A hydraulic cylinder pulls on a robot's link arm to carry part of its weight. Design its piston. The bore is honed steel, 60 mm. The 36 mm rod ends in an M24 × 2 stud: 33 mm of thread, then a 5 mm relief up to the rod's shoulder.

Oil stands on the rod side only, at up to 300 bar; the other side is vented to air. The pressure therefore pushes the piston off its stud. It travels about 340 mm, at up to 0.3 m/s, all day.

Use a standard U-cup of 50 × 60 × 7 mm and guide strip 9.7 mm wide and 1.5 mm thick. Yearly need: 300.

The oil acts on the ring between bore and rod, 1,810 mm², so the thread must hold 54 kN. Over 33 mm of M24, with half the cylinder's surface counted as metal, that is 43 MPa in shear. The piston is therefore as long as the stud and its relief, 38 mm, and tapped right through. The stud is set in anaerobic locker, which keeps the piston from unscrewing and seals the thread, or oil would creep along it to the vented side.

The U-cup lies near the rod side, where the oil is. Behind it a land 8 mm thick takes the seal's 26 kN at about 21 MPa in shear. The guide strip sits behind that land in a groove of 57 × 10 mm and stands proud of the metal, which at 59.6 mm keeps 0.2 mm a side from the bore. The U-cup's groove is 8 mm wide: at 7 mm, the seal's own height, it would leave no axial room for the seal's tolerance and swelling. The end land toward the rod keeps 6 mm.

Cast iron carries these stresses, cuts cleanly in the grooves and is kind to a steel bore if the strip ever wears through. Outside, grooves and thread are made in one chucking, so the seal runs true to the rod.

CAD program (CadQuery, mm):

```python
"""Piston."""

import cadquery as cq

LEAD = 0.5  # lead-in chamfer of seats and shaft ends

STUD_D = 24
BARREL_BORE = 60
PISTON_D = BARREL_BORE - 0.4  # only its guide band and its seal touch the bore
# (diameter, length) steps from z = 0 up
PISTON = [(PISTON_D, 6), (57, 10), (PISTON_D, 8), (50, 8), (PISTON_D, 6)]  # the seal, 7 high, has 1 of axial room in its groove

result = cq.Workplane("XY")
for diameter, length in PISTON:
    result = result.circle(diameter / 2).extrude(length).faces(">Z").workplane()

result = result.hole(STUD_D).faces("<Z or >Z").edges().chamfer(LEAD)
```
